Two cooling fans sit inside a robot's cabinet, one at each side, and each needs a mount between two upright posts. Taking the fan's centre as datum, the posts are 30 mm square steel tubes centred 109.25 to either side, their inner faces flush with each other, in a frame that is welded and then painted; a cross rail starts 78 above. The fan is 92 square, 25 thick and weighs 86 g, with four 4.3 holes on an 82.5 square, and it must come off from inside the cabinet alone, as the posts' outer side is covered. It moves 87 m³/h. The yearly need is 100.

A light fan between two posts needs no more than a flat plate. I cut it by laser from 2 mm DC01 steel, 218.5 wide and 130 high. That width reaches to the middle of both posts, so each side laps 15 mm of tube and can be welded there. At 65 above the fan's centre the top edge clears the rail.

The air passes through an 88 mm hole, slightly smaller than the fan's frame, so the frame still seats all round.

Because the far side can't be reached later, the threads have to be part of the plate. Four 5.4 holes on the 82.5 square take self-clinching M4 nuts, and the fan is then screwed on from inside the cabinet. The holes keep more than 11 mm of sheet to the air opening, enough for the nuts' bodies. The corners are rounded 3.

CAD program (FreeCAD, mm):

```python
"""Fan plate."""

import FreeCAD as App
import Part
from FreeCAD import Vector

SKIN_T = 1.5
CABINET_SEAM = 130
FRONT_CORNER = 380
TUBE = 30
TOWER_X = (CABINET_SEAM + TUBE / 2, FRONT_CORNER - SKIN_T - TUBE / 2)
FAN = 92
FAN_PITCH = 82.5
FAN_PLATE_H = 130
FAN_PLATE_T = 2
CLINCH_NUT = {4: (5.4, 7.9, 2), 6: (8.7, 11, 4)}  # hole, body and height
CLINCH_HOLE = CLINCH_NUT[4][0]


def corners(dx, dy, x=0, y=0):
    return [(x + i * dx / 2, y + j * dy / 2) for i in (-1, 1) for j in (-1, 1)]


width = TOWER_X[1] - TOWER_X[0]
part = Part.makeBox(width, FAN_PLATE_H, FAN_PLATE_T, Vector(-width / 2, -FAN_PLATE_H / 2, 0))
part = part.makeFillet(3, [e for e in part.Edges if e.BoundBox.ZLength > FAN_PLATE_T / 2])

holes = [Part.makeCylinder(FAN / 2 - 2, FAN_PLATE_T)]
for x, y in corners(FAN_PITCH, FAN_PITCH):
    holes.append(Part.makeCylinder(CLINCH_HOLE / 2, FAN_PLATE_T, Vector(x, y, 0)))

result = part.cut(holes)
Part.show(result)
```
